This piece locks the knee of a wearable leg seat straight for carrying. It lies behind the shin's front wall and is moved by a thumb slide outside.

Heights are measured down the wall from the knee axis. The wall's inner face is 10.5 mm ahead of that axis.
- The thigh ends in two plates, 12.8 mm apart inside, which sweep a 15 mm radius about the axis. With the knee straight, each has a notch from 9.4 mm down, reaching 3.7 mm back from the wall.
- The slide's boss, 5.4 mm across, stands 1.9 mm out of the wall at 39.5 mm. It takes a 2.2 mm screw from behind and moves 4.5 mm up to lock.
- The shin's side walls are 21 mm apart.
- 0.3 mm of play to the wall. A 4 × 2 mm O-ring, squeezed 10 to 20% against the wall, is to hold the latch where it is put.
- If someone sits down with the latch on, it must let go at 1 to 3 N m, unharmed.
- Number needed: 40,000 a year.

It has to hold lightly and yield without damage, so the lock is a pair of springs. Two prongs, 14.8 mm across their tips, reach 1 mm into each plate's notch. Ramps of 35° on the tips turn the knee's push into a sideways one, and the prongs spring inward.

Each prong is 25 mm long and thins from 5 to 3 mm. A deflection of 1 mm strains its root by just under 1%, which glass-filled polyamide bears. The release moment depends on friction and has to be tested.

Open, the tips stand 14 mm below the axis, and their nearest edge is 15.6 mm from it, clear of the plates. The 4.5 mm stroke takes them up to 9.5 mm.

The body is 3.4 mm thick. A 1.6 mm socket takes the boss and sets the play. A stem between the prongs carries the screw. The O-ring's groove is 1.4 mm deep. With the 0.3 mm gap, that leaves 1.7 mm for a 2 mm cord, a squeeze of 15%.

CAD program (FreeCAD, mm):

```python
"""Latch bolt. Its two long, tapered prongs hold the knee straight. Above about 1.5 N m their ramps spring them inward, with a strain of 1%, past the tongue's plates."""

import math
import FreeCAD as App
import Part
from FreeCAD import Vector

TONGUE_ROOM = 6.4
CHEEK_R = 16
FRONT_WALL = 5.5
LATCH_TRAVEL, LATCH_SCREW_Z, LATCH_BOSS = 4.5, -39.5, 5.4  # screw and boss
LATCH_PLAY = 0.3  # slide and bolt, screwed together, leave the wall between them so much room
BOLT_W, BOLT_T, BOLT_TIP, BOLT_LOW, BOLT_SOCKET = 20.6, 3.4, -14, -56.5, 1.6
PRONG_W, PRONG_ROOT, PRONG_BITE, PRONG_RAMP = (5, 3), -39, 1, (1.6, 35)  # width at root and tip; the ramp's width and angle
STEM_W = 8.4
ORING_D, ORING_CORD, ORING_Z, ORING_GROOVE = 4, 2, -50.5, 1.4
SCREW_D = 2.2


def tan(a):
    return math.tan(math.radians(a))


BOLT_X = CHEEK_R - FRONT_WALL - LATCH_PLAY  # the bolt's face toward the wall


def outline(corners, x, inset=0):
    """A wire at x through counterclockwise corners (y, z) or (y, z, radius), moved inward by inset."""
    points = [Vector(x, c[0], c[1]) for c in corners]
    normal = Vector(1, 0, 0)
    bends = []
    for i, corner in enumerate(corners):
        way_in = (points[i] - points[i - 1]).normalize()
        way_out = (points[(i + 1) % len(points)] - points[i]).normalize()
        n_in, n_out = normal.cross(way_in), normal.cross(way_out)
        miter = (n_in + n_out) * (1 / (1 + n_in.dot(n_out)))
        p = points[i] + miter * inset
        if len(corner) > 2:
            side = 1 if way_in.cross(way_out).x > 0 else -1  # -1 at an inside corner
            r = side * corner[2] - inset
            centre = p + miter * r
            bends.append((centre - n_in * r, centre - Vector(miter).normalize() * r, centre - n_out * r))
        else:
            bends.append((p,))
    edges = []
    for i, bend in enumerate(bends):
        if len(bend) > 1:
            edges.append(Part.Arc(*bend).toShape())
        edges.append(Part.LineSegment(bend[-1], bends[(i + 1) % len(bends)][0]).toShape())
    return Part.Wire(edges)


def rod(d, start, length):
    """A pin or cored hole, d across, from start toward the bolt's back."""
    return Part.makeCylinder(d / 2, length, start, Vector(-1, 0, 0))


back, outer = BOLT_X - BOLT_T, TONGUE_ROOM + PRONG_BITE
(root_w, tip_w), (ramp_w, ramp_angle), stem_top = PRONG_W, PRONG_RAMP, LATCH_SCREW_Z + STEM_W / 2
inner = BOLT_W / 2 - root_w
half = [(BOLT_W / 2, BOLT_LOW, 1), (BOLT_W / 2, PRONG_ROOT), (outer, BOLT_TIP - LATCH_TRAVEL - 1), (outer, BOLT_TIP, 0.6), (outer - tip_w, BOLT_TIP, 0.6),
        (inner, stem_top), (inner, PRONG_ROOT, 0.5), (STEM_W / 2, PRONG_ROOT, 0.5), (STEM_W / 2, stem_top, 3)]
corners = half + [(-y, *rest) for y, *rest in half[::-1]]
bolt = Part.makeLoft([outline(corners, BOLT_X), outline(corners, back, BOLT_T * tan(1))], True, True)

for side in (1, -1):
    z = BOLT_TIP + 1
    a = Vector(back - 0.5, side * (outer - ramp_w - 0.5 * tan(ramp_angle)), z)
    b = Vector(back + (ramp_w + 1) / tan(ramp_angle), side * (outer + 1), z)
    c = Vector(back - 0.5, side * (outer + 1), z)
    ramp = Part.Face(Part.makePolygon([a, b, c, a]))
    bolt = bolt.cut(ramp.extrude(Vector(0, 0, -LATCH_TRAVEL - 1.5)))

screw = Vector(BOLT_X, 0, LATCH_SCREW_Z)
bolt = bolt.cut(rod(LATCH_BOSS + 0.1, screw, BOLT_SOCKET))
bolt = bolt.cut(rod(SCREW_D + 0.2, screw, BOLT_X))

# The O-ring in this groove is squeezed by 15% against the wall, so that the latch stays where it is put and slides under a thumb
oring = Vector(BOLT_X, 0, ORING_Z)
groove = rod(ORING_D + 2 * ORING_CORD + 0.9, oring, ORING_GROOVE).cut(rod(ORING_D - 0.3, oring, ORING_GROOVE))
bolt = bolt.cut(groove)

result = bolt
Part.show(result)
```
